- A small toy aircraft has a removable pouch cell that slides lengthwise into a plastic pocket. This part stops the cell from rattling against the pocket's end wall.
- End wall: ABS, 9 mm wide and 6.4 mm high above the pocket's floor. It leans 10° away from the cell.
- Gap between wall and cell: 0.7 mm at the floor, 1.5 mm at a height of 4.4 mm.
- Some cells are 0.7 mm longer, and the gap shrinks by as much.
- The cell weighs 10.5 g, has a soft pouch that must not be dented, and is held at its other end by a light sprung catch.
- The part stays in place when the cell is out.
- Dry use at 0 to 40 °C; 50,000 needed a year.

The gap varies by 0.7 mm from cell to cell, and the pouch is soft, so the part must squash a long way under little force. Soft foam does that; solid rubber would push the cell against its catch. Self-adhesive sheet, cut on a steel-rule die, needs no other fixing.

The pad is 2 mm thick. Centred 4.4 mm above the floor, where the gap is 1.5 mm, it is squeezed by about 0.5 mm with a nominal cell. With the longest cell 0.8 mm of gap is left there, and 0.5 mm at the pad's lower edge, so the foam must be a soft grade that closes to a quarter of its thickness.

In plan it is 8 x 3 mm. That leaves 0.5 mm at each side of the wall and keeps the pad below the wall's top edge. The corners have a 0.5 mm radius.

The model, in build123d:

```python
"""Battery pad, drawn flat: z = 0 is the face that sticks to the end wall, with the origin at its middle."""

from build123d import *

BATTERY_PAD = (8, 3, 2)
BATTERY_PAD_R = 0.5

with BuildPart() as pad:
    with BuildSketch():
        RectangleRounded(*BATTERY_PAD[:2], BATTERY_PAD_R)
    extrude(amount=BATTERY_PAD[2])

result = pad.part
```
